Two swing arms carry the drive wheels of a floor robot. This part joins them so that they move as one and their axles stay in line.

Datum: the part's middle, x from arm to arm, z up.
- The arms' inner faces lie at x = ±160 mm. Each has an upright groove 18 mm wide and 3 mm deep, centred on y = 0.
- Two M6 screws come through each arm at z = ±15 and reach 14.5 mm past the groove's floor.
- A caster plate lies on a flat seat at z = 25. Its four M6 screws, at x = ±18 and ±54, y = 0, reach 12 mm below the seat.
- One wheel may carry all 196 N while the other hangs free. That twists the arms against each other with 8.3 N m about x. They may turn by 0.2° at most.
- Dry indoor use; 300 a year.

The part has to hold two arms in line and resist twist, so a solid bar is enough. I saw 20 x 50 mm flat bar in 6061-T6 to 326 mm, which reaches both groove floors.

Its torsion constant is about 0.25 x 50 x 20³ = 100,000 mm⁴. With 8.3 N m over 320 mm the ends turn by 0.001 rad, or 0.06°.

The flanks of stock bar are not true enough to set the axles. I therefore mill a tenon on each end, 17.9 mm wide for the 18 mm groove. It is 4 mm long in a groove 3 mm deep, so the cutter's curved run-out stays clear of the arm.

The 0.1 mm of play over the tenon's 50 mm height lets each arm tilt by 0.11° either way, so the two could stand 0.23° apart. Both arms must therefore be turned the same way against their tenons before the screws are tightened. From then on the screws' grip holds them: two at 6 kN each, with a friction of 0.15 and a lever of 15 mm, resist 27 N m, well above the twist from the wheel.

The 50 mm height puts the caster seat at z = 25 and leaves 7 mm of metal beyond the end screws. Threads are 18 mm deep in the ends and 14 mm in the top, more than the screws reach.

The part in build123d (millimetres):

```python
"""Cross bar. Its ends sit in the arms' grooves, and so set the two axles in line."""

import math
from build123d import *

PITCH = {3: 0.5, 4: 0.7, 5: 0.8, 6: 1.0}
LEAD_IN = 0.5
SIDES = (1, -1)
ARM_X = 160
CROSS_BAR, BAR_AT, BAR_SEAT, BAR_SCREW, BAR_THREAD = (20, 50), 135, 3, 15, 18  # ties the two arms together; BAR_AT is its distance from the wheel axle, and cancels out here
TENON = (17.9, 4)
TENON_RUN_OUT = 12
TONGUE_SCREWS = [(x, BAR_AT) for x in (-54, -18, 18, 54)]
FOOT_THREAD = 14
DOWN = (Align.CENTER, Align.CENTER, Align.MAX)


def moved(points, x, y):
    return [(x + u, y + v) for u, v in points]


def tapped(points, d, depth, plane=Plane.XY):
    """Blind threads into the plane, with the tap drill three pitches deeper."""
    with Locations(plane), Locations(*points):
        Cylinder(d / 2, depth, align=DOWN, mode=Mode.SUBTRACT)
        Cylinder((d - PITCH[d]) / 2, depth + 3 * PITCH[d], align=DOWN, mode=Mode.SUBTRACT)


BAR_SCREWS = [(side * BAR_SCREW, BAR_AT) for side in SIDES]
BAR_L = 2 * (ARM_X + BAR_SEAT)


def bar_outline():
    """Flat bar as extruded, with a tenon milled on each end; the cutter runs out in an arc."""
    end, flank, face = BAR_L / 2, TENON[0] / 2, CROSS_BAR[0] / 2
    run_out = math.sqrt(TENON_RUN_OUT**2 - (TENON_RUN_OUT - face + flank) ** 2)
    with BuildSketch() as outline:
        with BuildLine():
            tenon = Polyline((0, 0), (end, 0), (end, flank - LEAD_IN), (end - LEAD_IN, flank), (end - TENON[1], flank))
            arc = TangentArc(tenon @ 1, (end - TENON[1] - run_out, face), tangent=(-1, 0))
            Polyline(arc @ 1, (0, face), (0, 0))
        make_face()
        mirror(about=Plane.XZ)
        mirror(about=Plane.YZ)
    return outline.face()


def bar_ends():
    return [Plane((side * BAR_L / 2, 0, 0), x_dir=(0, 0, 1), z_dir=(side, 0, 0)) for side in SIDES]


with BuildPart() as bar:
    extrude(bar_outline(), amount=CROSS_BAR[1] / 2, both=True)
    for end in bar_ends():
        tapped(moved(BAR_SCREWS, 0, -BAR_AT), 6, BAR_THREAD, end)
    tapped(moved(TONGUE_SCREWS, 0, -BAR_AT), 6, FOOT_THREAD, Plane.XY.offset(CROSS_BAR[1] / 2))

result = bar.part
```
